- Job: close the side of a fire barrier between fuel tank and engine, where frame tubes pass through it.
- Datum: centre of the barrier at the drive shaft's height; dimensions outward and up.
- The middle sheet is already in place and ends 433 mm out. It has four 5.5 mm holes, 412 out, at −735, −570, −170 and +190.
- Three welded tubes cross the barrier, 450 mm out: 30 mm diameter at −830, square to it; 22 mm at −229, 55° off square; 30 mm at +101, 25° off square.
- The body's skin lies about 575 mm out at the widest point. A 25 mm seal strip follows it.
- Must withstand a fuel fire; sealant may close small gaps.
- Four a year, for left and right sides.

The tubes are welded in before this sheet arrives, so closed holes are impossible. Three slots open toward the middle, and the cheek slides in from the side. Each slot is drawn 2 mm clear of its tube above, below and outside, and is taller where the tube crosses at a slant. The cheek lies on the tank side of the middle sheet, where the 22 mm tube runs up to 1.1 mm lower, so 0.9 mm is left beneath that one.

The middle sheet covers the slots' mouths only as far as 433 mm out. Between its edge and the tubes, the slots' corners stay open by 9 mm at the 30 mm tubes and 12 mm at the 22 mm tube, which is too wide for sealant alone. The middle sheet's designer is therefore asked for a patch at each tube, three to a side: 0.4 mm stainless, 80 mm high and reaching from 398 to 450 mm out. Its notch fits the tube's inner half within 2 mm; it slides on from the middle, over the cheek, and is riveted to the lap 30 mm above and below the tube, where the cheek has the holes. Fireproof sealant then fills the rest. Without the patches the barrier isn't closed.

The inner edge stands 398 mm out, which gives a 35 mm lap with the screws inside it. The screws are up to 400 mm apart, and between them sheets this thin can buckle open in a fire. The lap is therefore bedded in fireproof sealant and held by 3.2 mm stainless blind rivets down its middle, with at most 50 mm from one fixing to the next, and 60 mm across a slot. The cheek's 28 rivet holes guide the drill through the middle sheet, and the rivets are set from the tank side before the tank goes in. The outer edge stays 8 mm inside the body's lines for the seal.

Stainless 304 of 0.4 mm resists the flame where aluminium would melt. The part is flat, cut by laser and without bends, so the same piece turned over serves the other side.

CAD program (CadQuery, mm):

```python
"""Firewall cheek. It slides in from the side round three tubes; patches and fireproof sealant close the slots."""

import math
import cadquery as cq

CLEAR = {3: 3.4, 4: 4.5, 5: 5.5, 6: 6.6, 8: 9, 10: 11, 12: 13.5, 16: 16.5}
HULL = [  # y, half width, keel, crown, fullness above and below, height of the widest line
    (-2375, 0, 714, 714, 2.3, 2.6, 714),
    (-2335, 162, 634, 790, 2.25, 2.6, 698),
    (-2180, 283, 552, 922, 2.2, 2.7, 680),
    (-1850, 386, 462, 1152, 2.35, 3.1, 690),
    (-1350, 484, 376, 1514, 2.85, 3.9, 795),
    (-750, 558, 338, 1812, 4.0, 4.8, 980),
    (200, 602, 348, 2000, 4.9, 5.4, 1165),
    (800, 572, 462, 1886, 4.7, 5.0, 1180),
    (1400, 462, 690, 1710, 4.2, 4.2, 1215),
    (2200, 292, 925, 1605, 3.5, 3.6, 1280),
    (3000, 192, 1114, 1588, 2.9, 3.0, 1360),
    (3460, 145, 1212, 1590, 2.6, 2.6, 1405),
    (3710, 128, 1218, 1625, 2.4, 2.4, 1435),
    (3960, 122, 1105, 1800, 2.3, 2.4, 1475),
    (4260, 116, 935, 2040, 2.8, 2.7, 1515),
    (4560, 106, 850, 2130, 3.6, 3.0, 1530),
    (4860, 90, 1000, 2045, 4.0, 3.6, 1540),
    (5080, 58, 1235, 1840, 3.6, 3.4, 1540),
    (5145, 27, 1400, 1680, 3.2, 3.1, 1540),
    (5160, 0, 1540, 1540, 3.0, 3.0, 1540),
]
NOSE_Y, END_Y = HULL[0][0], HULL[-1][0]
MAST_TILT = 2
APEX_Z = 1380
DRIVE = cq.Location((0, 0, APEX_Z), (1, 0, 0), MAST_TILT)
SIDE = 450
KEEL = -830
HOOPS = (-520, 410)
TUBE, KEEL_TUBE, BRACE = (30, 1.5), (30, 2.5), (22, 1)
WING_TUBE_AT = (-154, 110)
POST, GEAR_BEAM = (30, 30, 1.5), (50, 100, 2)
FIREWALL_SCREWS = [(x, z) for z in (-735, -570, -170, 190) for x in (-412, 412)]
GEAR_Y = (-1000, 500)
BULKHEAD_Y = GEAR_Y[0] - GEAR_BEAM[0] / 2  # rear face of the nose bulkhead


def point(frame, p):
    return cq.Vector((frame * cq.Location(p)).toTuple()[0])


def station(y):
    """0 at the nose to pi at the tail: even steps of it crowd toward the round ends."""
    return math.acos(1 - 2 * (y - NOSE_Y) / (END_Y - NOSE_Y))


def battens():
    """The stations, and each column of HULL with the curvatures of the cubic spline through it."""
    knots = [station(row[0]) for row in HULL]
    gaps, columns = [b - a for a, b in zip(knots, knots[1:])], []
    for v in list(zip(*HULL))[1:]:
        bend = [0.0] * len(v)
        for i in list(range(1, len(gaps))) * 30:
            kink = (v[i + 1] - v[i]) / gaps[i] - (v[i] - v[i - 1]) / gaps[i - 1]
            bend[i] = (6 * kink - gaps[i - 1] * bend[i - 1] - gaps[i] * bend[i + 1]) / (2 * (gaps[i - 1] + gaps[i]))
        columns.append((v, bend))
    return knots, columns


KNOTS, COLUMNS = battens()


def hull_row(u):
    k = min(max(sum(knot <= u for knot in KNOTS) - 1, 0), len(KNOTS) - 2)
    gap = KNOTS[k + 1] - KNOTS[k]
    t = (u - KNOTS[k]) / gap
    return [(1 - t) * v[k] + t * v[k + 1] - t * (1 - t) * gap**2 / 6 * ((2 - t) * m[k] + (1 + t) * m[k + 1]) for v, m in COLUMNS]


def hull_line(u, angle):
    """The point at station u; angle runs from -90 at the keel over the left flank to 90 at the crown."""
    half, keel, crown, above, below, widest = hull_row(u)
    s, c = math.sin(math.radians(angle)), math.cos(math.radians(angle))
    full = 2 * (2 ** (0.5 - 2 / (above + below + (above - below) * math.tanh(2 * s))) - 1)
    x, z = c * (1 + full * s * s), s * (1 + full * c * c)
    y = NOSE_Y + (END_Y - NOSE_Y) * (1 - math.cos(u)) / 2
    return cq.Vector(half * x, y, widest + (crown - keel) / 2 * z + ((crown + keel) / 2 - widest) * z * z)


def hull_normal(u, angle):
    here = hull_line(u, angle)
    return (hull_line(u + 1e-5, angle) - here).normalized().cross(hull_line(u, angle + 0.001) - here).normalized()


def hull_point(u, angle, out):
    """The point that lies out beyond the lines; away from the tips it keeps its station's y."""
    here = hull_line(u, angle)
    if math.sin(u) < 1e-6:
        return here - cq.Vector(0, out * math.cos(u), 0)
    normal = hull_normal(u, angle)
    across = cq.Vector(normal.x, normal.y * math.exp(-((math.sin(u) / 0.2) ** 2)), normal.z)
    return here + across * (out / across.dot(normal))


def upright(y):
    """Stands a plate drawn in (x, z) up, with its underside at y and its top toward the nose."""
    return cq.Location((0, y, 0), (1, 0, 0), 90)


def node(y, z, x=SIDE):
    return point(DRIVE, (x, y, z))


def keel_z(y):
    return node(0, KEEL).z + (y - node(0, KEEL).y) * math.tan(math.radians(MAST_TILT))


BEAM_HALF = GEAR_BEAM[0] / 2
WAIST = WING_TUBE_AT[1]
MEMBERS = {  # section, from, to
    "keel_tube": (KEEL_TUBE, *((SIDE, y, keel_z(y)) for y in (GEAR_Y[0] + BEAM_HALF, GEAR_Y[1] - BEAM_HALF))),
    "nose_diagonal": (BRACE, node(-960, KEEL), node(HOOPS[0], -200)),
    "nose_tube": (TUBE, (SIDE, BULKHEAD_Y + POST[0], 1230), node(HOOPS[0], WAIST)),
}
FIREWALL_T = 0.4
FIREWALL_LAP = (398, 433)
FIREWALL_GAP = 8
RIVET_HOLE = 3.3  # for blind rivets of 3.2; the middle sheet is drilled through these holes
RIVETS_Z = (  # down the middle of the lap, clear of the screws' tabs, the hoop's bend and the seal
    *(-960, -910, -860, -800, -765, -695, -650, -610, -525, -480, -435, -390, -345, -300),
    *(-259, -199, -122, -74, -26, 22, 71, 131, 160, 237, 284, 330, 380, 415),
)  # those 30 above and below each tube also hold its patch
FIREWALL = DRIVE * upright(HOOPS[0] - TUBE[0] / 2 - 5)


def firewall_section(out):
    """The hull's section in the firewall's plane, this far outside the lines."""
    rim = []
    for angle in range(0, 360, 5):
        y = FIREWALL.toTuple()[0][1]
        for _ in range(3):
            at = point(FIREWALL.inverse, hull_point(station(y), angle, out))
            y += at.z
        rim.append((at.x, at.y))
    return cq.Workplane("XY").spline(rim, periodic=True, makeWire=True)


part = firewall_section(-FIREWALL_GAP).extrude(FIREWALL_T)
part = part.intersect(
    cq.Workplane("XY", origin=(FIREWALL_LAP[0], 0, 0)).box(700 - FIREWALL_LAP[0], 3000, 10, centered=(False, True, True))
)
for size, *ends in MEMBERS.values():
    a, b = (point(FIREWALL.inverse, p) for p in ends)
    slot = (
        cq.Workplane("XY", origin=(SIDE + size[0] / 2 - 48, a.y + (b.y - a.y) * a.z / (a.z - b.z), 0))
        .box(100, size[0] / (a - b).normalized().z + 4, 10)
        .edges("|Z")
        .fillet(size[0] / 2)
    )
    part = part.cut(slot)

result = (
    part.faces(">Z")
    .workplane(origin=(0, 0, 0))
    .pushPoints(FIREWALL_SCREWS[1::2])
    .hole(CLEAR[5])
    .pushPoints([(sum(FIREWALL_LAP) / 2, z) for z in RIVETS_Z])
    .hole(RIVET_HOLE)
)
```
